A right-handed propeller for an underwater thruster makes about 40 N at 2,500 rpm and 0.38 N m, and must survive the motor's 1.0 N m when it jams. It runs in sea water, in both directions. From the washer face that it sits on, the 6 mm shaft has a cross pin, 2 mm thick and 10 mm long, centred 2 mm up. An M5 thread starts at 20 mm, for a washer and nut that clamp the hub. The duct around it narrows from 96.8 to 96 mm inside. Fixed struts end 3 mm below the washer face and a guard begins 26 mm above it. Turning clockwise, seen from the nut, it drives water toward the nut. The need is 400 a year.

Thrust in a duct depends on a small tip gap, so the diameter is 94.2 mm, which leaves about 1 mm all round. Three blades have a pitch of 70 mm and are curved alike on both faces, because the propeller also runs in reverse.

It is moulded in nylon with 30% glass, which does not corrode and gives every blade the same pitch. Seen along the shaft the blades do not overlap, so a plain two-part mould can open that way. The blades thin from about 3.5 mm at the root to about 1.4 mm at the tip, and R1.5 blends them into the 15 mm hub.

The hub is 22 mm long, so the nut clamps it before running out of thread. A closed slot in its lower face takes the pin and keeps it from sliding out. At 1.0 N m each pin end presses with about 125 N. The pin is round and the slot's wall flat, so they first touch along a line only 2 mm long, and the nylon yields there until the strip is wide enough. If wet nylon bears about 80 MPa, that is 125 / (80 × 2), or about 0.8 mm wide and 0.08 mm deep. A jam therefore dents the slot slightly, but the pin still drives. The bore is drilled to 6.1 mm after moulding.

CAD program (FreeCAD, mm):

```python
"""Propeller right. z runs toward the nut, and the washer face that the hub sits on is at z = 21."""

import math
import FreeCAD as App
import Part
from FreeCAD import Vector

PROP_D, PROP_PITCH, BLADES = 94.2, 70, 3  # the tips run 1 mm from the throat
PROP_FROM, PROP_TO, PROP_HUB, PROP_BORE = 21, 43, 15, 6.1
PIN_SLOT = (10.3, 2.1, 3.5)
BLADE_ROWS = [(4.5, 4.5, 3.6), (15, 12, 3.1), (26, 17, 2.4), (37, 20, 1.8), (48, 20, 1.4)]  # radius, half width, and thickness square to the chord
BLADE_EDGE, BLADE_FILLET = 0.9, 1.5
SIDES = (1, -1)
AXIS = Vector(0, 0, 1)


def section(points):
    """Half a turned piece, as radius and z."""
    corners = [Vector(x, 0, z) for x, z in points]
    return Part.Face(Part.makePolygon(corners + corners[:1]))


def blade_chord(r, half):
    """Height of a blade's edges over and under its middle."""
    return PROP_PITCH / (2 * math.pi) * math.atan2(half, r)


BLADE_Z = (PROP_FROM + PROP_TO) / 2


def propeller_blade():
    rows = []
    for r, half, thick in BLADE_ROWS:
        rise = blade_chord(r, half)
        high = thick * math.hypot(half, rise) / half
        edges = []
        for e in SIDES:
            start = Vector(r, -e * half, BLADE_Z - e * rise + e * BLADE_EDGE / 2)
            middle = Vector(r, 0, BLADE_Z + e * high / 2)
            end = Vector(r, e * half, BLADE_Z + e * rise + e * BLADE_EDGE / 2)
            edges.append(Part.Arc(start, middle, end).toShape())
            edges.append(Part.makeLine(end, end - Vector(0, 0, e * BLADE_EDGE)))
        rows.append(Part.Wire(edges))
    blade = Part.makeLoft(rows, True, False, False, 8)
    # the cylinder's seam is turned away from the blade, so the tip stays one face
    throat = Part.makeCylinder(PROP_D / 2, PROP_TO).rotated(Vector(), AXIS, 180)
    return blade.common(throat)


def bladed_hub(taper=0):
    """The blades, blended into a hub whose radius grows by taper toward the nut and shrinks by as much toward the motor."""
    blade, r = propeller_blade(), PROP_HUB / 2
    hub = section([(0, PROP_FROM), (r - taper, PROP_FROM), (r + taper, PROP_TO), (0, PROP_TO)]).revolve(Vector(), AXIS, 360)
    rotor = hub.multiFuse([blade.rotated(Vector(), AXIS, i * 360 / BLADES) for i in range(BLADES)])
    roots = [e for e in rotor.Edges
             if all(math.hypot(v.X, v.Y) < r + 0.5 and PROP_FROM + 0.5 < v.Z < PROP_TO - 0.5 for v in e.Vertexes)]
    return rotor.makeFillet(BLADE_FILLET, roots)


blades = bladed_hub()  # the mould drafts the hub both ways from the blades
pin_slot = Part.makeBox(*PIN_SLOT, Vector(-PIN_SLOT[0] / 2, -PIN_SLOT[1] / 2, PROP_FROM))
bore = Part.makeCylinder(PROP_BORE / 2, PROP_TO - PROP_FROM + 2, Vector(0, 0, PROP_FROM - 1))
propeller = blades.cut(pin_slot).cut(bore)

result = propeller
Part.show(result)
```
